The middle joint of a gripper finger has no motor of its own. A spring must hold it straight against its stop until work pushes it to fold. Datum: the joint's axis; x to the finger's back, y up, z across; mm.
- Hold with at least 20 N mm when straight; then allow 90° of forward folding.
- It goes over a collar of 9 mm diameter, between two levers whose faces stand at z ±2.75.
- Each phalanx offers a notch 3.2 wide, with an edge to push on at x −3.6: the lower one at y −8.5, z 2.27, the upper one at y 8.5, z −2.27.
- It must not clamp the collar when wound up.
- 600 a year, in greased, dry surroundings.

The room between the levers is 5.5 mm, which suits a close-wound torsion spring. With 0.8 mm spring steel wire at 0.85 mm pitch, 5.34 turns take 5.34 mm.

A mean diameter of 10.6 mm gives a rate of about 22.5 N mm per radian. Fitted with 60° of preload, the spring holds with 24 N mm. At full fold it is wound by 150° and gives 59 N mm. That is about 1,250 MPa in the wire, high but usual for a hard-drawn spring wire of this size.

It is wound so that folding closes the coil. The inside then shrinks from 9.8 to about 9.3 mm and still clears the collar.

Both legs are straight and 8.8 mm long. They leave the coil slanting forward by 61° and cross the notch edges about 7 mm out, so they need no hooks and stay in place by the preload.

The model, in FreeCAD:

```python
"""Middle spring, drawn as fitted, with its 60° of preload. Make it with 60° less of coil: free, it has 5.17 turns of 10.94 mm mean diameter."""

import math
import FreeCAD as App
import Part
from FreeCAD import Vector

WIRE = 0.8
COIL_PITCH = 0.85
COIL_R = 5.3
LEG_SLANT = 61
Z = Vector(0, 0, 1)


def polar(r, angle):
    return Vector(r * math.cos(math.radians(angle)), r * math.sin(math.radians(angle)), 0)


LEG_Z = COIL_PITCH * (5 + LEG_SLANT / 180) / 2  # where the middle spring's legs leave its coil
LEG = 8.8
start = -LEG_SLANT
degrees = 5 * 360 + 2 * LEG_SLANT

# The coil runs anticlockwise and down from its fixed leg
helix = Part.makeHelix(COIL_PITCH, COIL_PITCH * degrees / 360, COIL_R, 0, True)
helix.Placement = App.Placement(
    Z * LEG_Z,
    App.Rotation(Z, start) * App.Rotation(Vector(1, 0, 0), 180),
)
coil = helix.Edges[0]
first = coil.firstVertex().Point
last = coil.lastVertex().Point

enters = polar(1, start + 90)
leaves = polar(1, start + degrees + 90)
foot = first - enters * LEG
path = Part.Wire([
    Part.makeLine(foot, first),
    coil,
    Part.makeLine(last, last + leaves * LEG),
])

profile = Part.Wire([Part.Circle(foot, enters, WIRE / 2).toShape()])
spring = path.makePipeShell([profile], True, False, 0)

result = spring
Part.show(result)
```
